Each of the three spring-loaded ball valves in a hand-operated oil pump needs a part that ends the ball's lift, backs up its spring and lets the oil past. The datum is the shoulder in the brass valve body where the 5.8 mm ball room widens to a 6.3 mm bore: the top of the seated 4.5 mm ball lies 7.67 mm before it and may lift 1 mm, the spring, 3.3 mm inside and up to 4.5 mm outside, ends level with it, and the bore runs on at least 4.5 mm to the open end, where the part goes in. Mineral oil comes through a 3.2 mm seat and flows towards that open end, the ball pushes the same way with at most 2.3 MPa × 15.9 mm² = 37 N, and 10,000 pumps a year take 30,000 pieces.

A bridge across the bore with a pin on its underside does all three jobs. The pin is 7.67 − 1 = 6.67 mm long, so the ball meets it after 1 mm of lift. At 2.8 mm across it also centres the spring, with 0.25 mm clearance all round.

The piece is turned from flat brass bar 3 mm thick. Turning forms the pin and rounds the bridge's ends, while the bar's flats stay as the oil ways, so nothing has to be drilled or milled. The two gaps add up to 13 mm², against 8.0 mm² through the seat.

The ball pushes the stop away from the shoulder, so only the press fit holds it. The bridge is 6.34 mm across, 0.04 mm over the bore, and 2.5 mm thick. Being brass like the body, it keeps that fit as the oil warms. Its grip against the 37 N is still to be tested.

The part in build123d (millimetres):

```python
"""Ball stop. A bridge that the oil passes on both sides; its pin centres the spring and ends the ball's lift."""

from math import sqrt
from build123d import *

BALL = 4.5
BALL_LIFT = 1
SEAT = 3.2
SEAT_T = 1.5
BALL_STOP_Z = 13
BALL_STOP_D = 6.34
BALL_STOP_W = 3
BALL_STOP_H = 2.5
BALL_STOP_PIN = 2.8
CHAMFER = 0.5
BELOW = (Align.CENTER, Align.CENTER, Align.MAX)


def nest(d):
    """How far a valve ball's centre stands off a rim of diameter d."""
    return sqrt(BALL**2 - d**2) / 2


BALL_Z = SEAT_T + nest(SEAT)
BALL_STOP_REACH = BALL_STOP_Z - BALL_Z - BALL / 2 - BALL_LIFT

with BuildPart() as stop:
    with BuildSketch():
        Circle(BALL_STOP_D / 2)
        Rectangle(2 * BALL_STOP_D, BALL_STOP_W, mode=Mode.INTERSECT)
    extrude(amount=BALL_STOP_H)
    Cylinder(BALL_STOP_PIN / 2, BALL_STOP_REACH, align=BELOW)
    chamfer(stop.edges().group_by(Axis.Z)[0], CHAMFER)

result = stop.part
```
